Please design the propeller that turns anticlockwise, seen from above, on a four-rotor camera drone. It must lift 18 N at 3,800 rpm in hover and 34 N at 5,250 rpm, and waste little power, since flight time is short.

Neighbouring rotors turn 455.8 mm away, and tips must not come closer than 15 mm. It sits on a hub with a flat seat 28 mm across. From the seat, a central post 8.56 mm across rises 4.2 mm. Two M3 threads lie 9.5 mm either side of the axis. A flat cap, 26 mm across, is screwed down on top and must press on the propeller, not on the post.

Crews break these often and replace them outdoors, so each must be cheap. We need 2,000 a year.

A large, slow disc needs the least power, so I go to 431.6 mm, which leaves 24 mm between tips. Two blades are enough. The chord peaks at 48 mm at a radius of 75, and the pitch falls from 23 degrees at 50 mm to 8 at the tip.

It is a consumable, so it is injection moulded in PA6-GF30. The mould parts along the blades' edges, which are 0.9 mm thick.

At 5,250 rpm a blade of about 22 g, centred 100 mm out, pulls with roughly 650 N. Both blades therefore run into one solid root, 28 mm across, that carries the pull straight through. The root is 4.4 mm thick, 0.2 more than the post is high, so the cap clamps it.

The melt enters through a disc in the middle of the root and flows evenly into both blades. Drilling the 8.7 mm bore removes that gate. Two 3.3 mm holes take the screws.

CAD program (CadQuery, mm):

```python
"""Propeller CCW. z points up along the rotor's axis; the hub's seat, under the root, is at z = 28.3."""

from math import cos, radians, tan
import cadquery as cq

CLEAR = {2: 2.4, 2.2: 2.5, 2.5: 2.9, 3: 3.4, 4: 4.5}  # clearance holes
PROP_D = 431.8
HUB_D = 28
HUB_POST_D = 8.6
ROOT_T = 4.4
ROOT_BORE = HUB_POST_D + 0.1  # the bore is drilled through the disc that the melt came in by
ROOT_SCREW_X = {1: 9.5, -1: 8.5}
BLADE_Z, BLADE_EDGE = 30.5, 0.9
BLADE = [  # radius, chord, pitch angle, thickness, camber, sweep, for 18 N at 3800 rpm and 34 N at 5250
    (0, 17, 0, 4.2, 0, 0), (14, 18, 10, 4.2, 0, 0), (30, 26, 21, 4, 0.4, 0), (50, 39, 23, 3.6, 1.3, -1), (75, 48, 20, 3.2, 2, -2),
    (105, 47, 16, 2.8, 2.1, -2), (140, 42, 13, 2.4, 1.8, -1.5), (175, 33, 10.5, 2, 1.4, -1), (200, 24, 9, 1.6, 0.9, -1.5), (PROP_D / 2 - 0.1, 10, 8, 1.2, 0.2, -3)]


def blade_line(row, hand):
    """Points across a blade at one radius, trailing edge first: place on the mean line, and half the thickness there."""
    x, chord, pitch, thick, camber, sweep = row
    points = []
    for f in (0, 0.17, 0.34, 0.5, 0.66, 0.83, 1):
        y, arch = (f - 0.5) * chord * cos(radians(pitch)), 4 * f * (1 - f)
        mean = cq.Vector(x, hand * (y + sweep), BLADE_Z + y * tan(radians(pitch)) + camber * (arch - 0.5))
        points.append((mean, (BLADE_EDGE + (thick - BLADE_EDGE) * arch * (0.6 + 0.8 * f)) / 2))
    return points


def blade_section(row, hand):
    back, face = [[p + cq.Vector(0, 0, half * side) for p, half in blade_line(row, hand)] for side in (1, -1)]
    knots = list(range(len(back)))
    return cq.Wire.assembleEdges([
        cq.Edge.makeSpline(back, parameters=knots),
        cq.Edge.makeLine(back[-1], face[-1]),
        cq.Edge.makeSpline(face[::-1], parameters=knots),
        cq.Edge.makeLine(face[0], back[0]),
    ])


ROOT_LOW = BLADE_Z - ROOT_T / 2
ROOT_TOP = BLADE_Z + ROOT_T / 2


def propeller_moulding(hand):
    """hand 1 lifts when it turns anticlockwise seen from above, -1 clockwise. The blades run into one solid root, which carries their pull across."""
    r = HUB_D / 2
    blade = cq.Solid.makeLoft([blade_section(row, hand) for row in BLADE])
    outboard = cq.Workplane("YZ", origin=(4, 0, BLADE_Z)).rect(100, 100).extrude(PROP_D / 2)
    root = cq.Workplane(obj=blade).intersect(outboard)
    propeller = (
        cq.Workplane("XZ")
        .polyline([(0, ROOT_LOW), (r - 0.1, ROOT_LOW), (r, BLADE_Z), (r - 0.1, ROOT_TOP), (0, ROOT_TOP)])
        .close()
        .revolve(360, (0, 0), (0, 1))
        .union(root)
        .union(root.rotate((0, 0, 0), (0, 0, 1), 180))
    )
    for face, side in ((ROOT_TOP, 1), (ROOT_LOW, -1)):  # seats for the cap and the hub
        propeller = propeller.cut(
            cq.Solid.makeCone(r + 1.2, r + 0.2, 1, cq.Vector(0, 0, face + side), cq.Vector(0, 0, -side))
        )
    screw_r = (CLEAR[3] - 0.1) / 2
    for x in (-ROOT_SCREW_X[hand], ROOT_SCREW_X[hand]):
        propeller = propeller.cut(
            cq.Solid.makeCone(screw_r, screw_r - ROOT_T * tan(radians(0.5)), ROOT_T, cq.Vector(x, 0, ROOT_TOP), cq.Vector(0, 0, -1))
        )
    return propeller


hand = 1

bore = cq.Workplane("XY", origin=(0, 0, ROOT_LOW)).circle(ROOT_BORE / 2).extrude(ROOT_T)

result = propeller_moulding(hand).cut(bore)
```
